- Four posts carry a lift's platform high above the plate that its screw drives. All of it moves, so mass counts.
- Datum: the driven plate's top face.
- The platform's underside is 393 mm higher. Both plates take a seat 3 mm deep, bored to suit the post, up to 24 mm in diameter.
- Posts stand at the corners of a rectangle, 75 x 76 mm.
- 9 mm holes on the axis; M8 screws reach 16 mm past the floor of each seat.
- Sideways: a stalled feed can push the platform with 188 N. It has 2 mm of clearance to the fixed deck round it.
- Downward: 680 N, acting 59 mm outside one pair of posts.
- Indoors, dry. 80 a year.

Stiffness decides, because the platform may not touch the deck. With both ends clamped, four posts share 188 N, 47 N each, over 393 mm. A 20 mm aluminium bar then gives 47 x 393³ / (12 x 69,000 x 7,854) = 0.44 mm, a quarter of the clearance. At 16 mm it would be 1.1 mm, over half of it.

Strength is no issue. The off-centre 680 N puts 680 x 134 / 75 / 2 = 607 N on each outer post, under 3 MPa.

In 6061-T6 a post weighs 0.33 kg; steel would weigh almost three times that, and the lift would carry it on every stroke.

The post is round bar, faced to 399 mm so that it fills both seats, with 0.5 mm chamfers and M8 threads 18 mm deep in both ends. The seats locate it and the square faces keep the platform level.

CAD program (OpenSCAD, mm):

```openscad
// Platform post. Its lower end is at z = 0, on the seat's floor, 3 mm below the driven plate's top face.

$fn = 96;
eps = 0.01;

DECK_Z = 600;
WEAR_T = 4;
LANE_Z = DECK_Z + WEAR_T;
NUT_PLATE_Z = [187, 187 + 12];
PLATFORM_Z = [LANE_Z - 12, LANE_Z];
SHAFT_SEAT = 3;
LIFT_POST_D = 20;
PLATFORM_POST_Z = [NUT_PLATE_Z[1] - SHAFT_SEAT, PLATFORM_Z[0] + SHAFT_SEAT];

d = LIFT_POST_D;
length = PLATFORM_POST_Z[1] - PLATFORM_POST_Z[0];
screw = 8;
pitch = 1.25;
depth = 18;
edge = 0.5;

module bar() {
    rotate_extrude()
        polygon([
            [0, 0],
            [d / 2 - edge, 0],
            [d / 2, edge],
            [d / 2, length - edge],
            [d / 2 - edge, length],
            [0, length]
        ]);
}

module bore(d, depth) {
    translate([0, 0, -eps])
        cylinder(d = d, h = depth + eps);
}

// A blind thread, drilled three pitches deeper.
module thread(d, pitch, depth) {
    core = round((d - pitch + 0.001) * 10) / 10;
    bore(d, depth);
    bore(core, depth + 3 * pitch);
}

difference() {
    bar();
    thread(screw, pitch, depth);
    translate([0, 0, length])
        mirror([0, 0, 1])
            thread(screw, pitch, depth);
}
```
